Inside a robot's hollow upper arm, a corrugated plastic conduit must be held at two cross ribs, so that it doesn't creep or rattle as the arm swings. Each robot needs two of these, 1,600 a year.

Take the rib's flat face as datum. The rib is 18 mm wide along the conduit. The conduit, 37.5 mm outside, lies directly on it. Two 9 mm holes pass through the rib, 76 mm apart, one on each side of the conduit. Their far ends open on the outside of the arm, the only place where a key can reach. Above the rib there is 44 mm of room, over a width of 100 mm. Expect up to 100 N along the conduit. It must not be cut or crushed.

A saddle over the conduit, with its threads in its own ears, lets both screws be driven from outside the arm. No nut has to be held inside.

It is milled from 14 mm aluminium plate, which sits within the 18 mm rib and leaves 3 mm of metal on each side of an M8 thread. The ears are 14 mm high, for a full length of thread in aluminium, and the threads stand 76 mm apart to match the rib.

The opening is 36.7 mm wide and high, 0.8 mm less than the conduit. With the ears tight on the rib, the conduit is squeezed by that amount and no more, however hard the screws are turned. The arch is 4.15 mm thick, which brings the top to about 41 mm, inside the 44 mm available. The piece is tumbled, so that no edge bites into the plastic.

The part in build123d (millimetres):

```python
"""Conduit clamp. The rib's face is y = 0, with the origin midway between the screws; the clamp rises along +Y, and the conduit runs along Z."""

import math
from typing import NamedTuple
from build123d import *

PITCH = {3: 0.5, 4: 0.7, 5: 0.8, 6: 1, 8: 1.25, 10: 1.5, 12: 1.75, 16: 2}
TAP_DRILL = {3: 2.5, 4: 3.3, 5: 4.2, 6: 5, 8: 6.8, 10: 8.5, 12: 10.2, 16: 14}
X, Y, Z = Vector(1, 0, 0), Vector(0, 1, 0), Vector(0, 0, 1)


def seat(out, x=0, y=0, z=0):
    """The plane of a face that looks along out."""
    return Plane((x, y, z), x_dir=Y if out.X else X, z_dir=out)


def turn(points, angle):
    c, s = math.cos(math.radians(angle)), math.sin(math.radians(angle))
    return [(u * c - v * s, u * s + v * c, *rest) for u, v, *rest in points]


def flip(points):
    """The same outline or pattern, seen from the other side."""
    return [(u, -v, *rest) for u, v, *rest in reversed(points)]


def grown(outline, by):
    return [(u, v, r + by) for u, v, r in outline]


def ring(pcd, count, phase=0.5):
    """A bolt circle; phase is the first hole's angle in pitches."""
    return [turn([(pcd / 2, 0)], 360 * (k + phase) / count)[0] for k in range(count)]


def arcs(outline):
    """For each circle of an outline: where its arc starts, its middle, its end and its radius."""
    normals = [math.atan2(b[1] - a[1], b[0] - a[0]) - math.acos((a[2] - b[2]) / math.dist(a[:2], b[:2])) for a, b in zip(outline, outline[1:] + outline[:1])]
    found = []
    for (u, v, r), a, b in zip(outline, normals[-1:] + normals, normals):
        swept = (b - a) % math.tau if r > 0 else -((a - b) % math.tau)
        found.append((*[(u + r * math.cos(t), v + r * math.sin(t)) for t in (a, a + swept / 2, b)], r))
    return found


def sketch(plane, outline):
    with BuildSketch(plane) as drawn:
        if len(outline) == 1:
            with Locations(outline[0][:2]):
                Circle(outline[0][2])
        else:
            corners = arcs(outline)
            with BuildLine():
                for (start, middle, end, r), following in zip(corners, corners[1:] + corners[:1]):
                    if math.dist(start, end) > 1e-6:
                        ThreePointArc(start, middle, end)
                    Line(end, following[0])
            make_face()
    return drawn.sketch


def prism(axis, outline, start, end, draft=0, edge=0, mode=Mode.ADD):
    """Extrudes an outline along X (drawn in y, z), Y (x, z) or Z (x, y). It narrows by draft; edge rounds its far end."""

    def level(at):
        return Plane.XZ.offset(-at) if axis == Y else seat(axis).offset(at)

    with BuildPart() as feature:
        if draft:
            taper = abs(end - start) * math.tan(math.radians(draft))
            loft([sketch(level(start), outline), sketch(level(end), grown(outline, -taper))], ruled=True)
        else:
            extrude(sketch(level(start), outline), end - start, dir=axis)
        if edge:
            fillet(feature.edges().filter_by_position(Axis((0, 0, 0), axis), end - 0.01, end + 0.01), edge)
    add(feature.part, mode=mode)


def turned(profile, plane=Plane.XY, mode=Mode.ADD):
    """Revolves points (r, z) about the plane's normal. A third number is the radius of the arc that leads to the point."""
    with BuildPart() as feature:
        with BuildSketch(Plane.XZ):
            with BuildLine():
                for a, b in zip(profile, profile[1:] + profile[:1]):
                    if len(b) == 3:
                        RadiusArc(a[:2], b[:2], b[2])
                    else:
                        Line(a[:2], b)
            make_face()
        revolve(axis=Axis.Z)
    add(plane.location * feature.part, mode=mode)


class Pocket(NamedTuple):
    name: str
    plane: Plane
    outline: list
    depth: float
    through: bool = False

    def waste(self):
        with BuildPart() as waste:
            extrude(sketch(self.plane, self.outline), self.depth, dir=-self.plane.z_dir)
        return [waste.part]


class Holes(NamedTuple):
    """A pattern that is drilled, tapped or reamed below the plane, or counterbored ("spot") down to it."""

    name: str
    plane: Plane
    points: list
    kind: str
    d: float
    depth: float
    blind: bool = False
    unreamed: float = 1.5

    @property
    def drill(self):
        return TAP_DRILL[self.d] if self.kind == "tap" else self.d - 0.2 * (self.kind == "ream")

    @property
    def drilled(self):
        """Depth of the drill's full diameter."""
        return self.depth + self.blind * (2.5 * PITCH[self.d] if self.kind == "tap" else self.unreamed * (self.kind == "ream"))

    def places(self, lift=0):
        return [self.plane.location * Pos(u, v, lift) for u, v in self.points]

    def threads(self):
        return [{"male": False, "d": self.d, "pitch": PITCH[self.d], "from": list(a.position), "to": list(b.position)} for a, b in zip(self.places(), self.places(-self.depth))]

    def waste(self):
        r, end = self.d / 2, self.depth if self.kind == "spot" else -self.depth
        profile = [(0, 0), (r, 0), (r, end)]
        if self.drilled > self.depth:
            profile += [(self.drill / 2, end), (self.drill / 2, -self.drilled)]
        with BuildPart() as waste:
            turned([*profile, (0, -self.drilled - 0.3 * self.drill if self.blind else end)])
        return [place * waste.part for place in self.places()]


def tapped(name, plane, points, d, depth, blind=True):
    return Holes(name, plane, points, "tap", d, depth, blind)


def machine(*features):
    """Cuts faces, pockets, bores and holes from the part that is being built."""
    if features:
        add([solid for feature in features for solid in feature.waste()], mode=Mode.SUBTRACT)


CONDUIT_D = 37.5
CLAMP_PITCH = 76
CLAMP_THICK = 14
CLAMP_SQUEEZE, CLAMP_R, CLAMP_EAR, CLAMP_HALF = 0.8, 22.5, 14, 46
CLAMP_RISE = (CONDUIT_D - CLAMP_SQUEEZE) / 2
CLAMP_SIDE = [(CLAMP_HALF - 2, 2, 2), (CLAMP_HALF - 2, CLAMP_EAR - 2, 2), (CLAMP_R + 7.5, CLAMP_EAR + 7, -7)]
CLAMP = [*CLAMP_SIDE, (0, CLAMP_RISE, CLAMP_R), *flip(turn(CLAMP_SIDE, 180))]
CLAMP_GAP = Pocket("conduit way", seat(Z, z=CLAMP_THICK / 2), [(0, -2, CLAMP_RISE), (0, CLAMP_RISE, CLAMP_RISE)], CLAMP_THICK, True)
CLAMP_THREADS = tapped("screws", seat(-Y), ring(CLAMP_PITCH, 2, 0), 8, CLAMP_EAR, False)

with BuildPart() as clamp:
    prism(Z, CLAMP, -CLAMP_THICK / 2, CLAMP_THICK / 2)
    machine(CLAMP_GAP, CLAMP_THREADS)

result = clamp.part
```
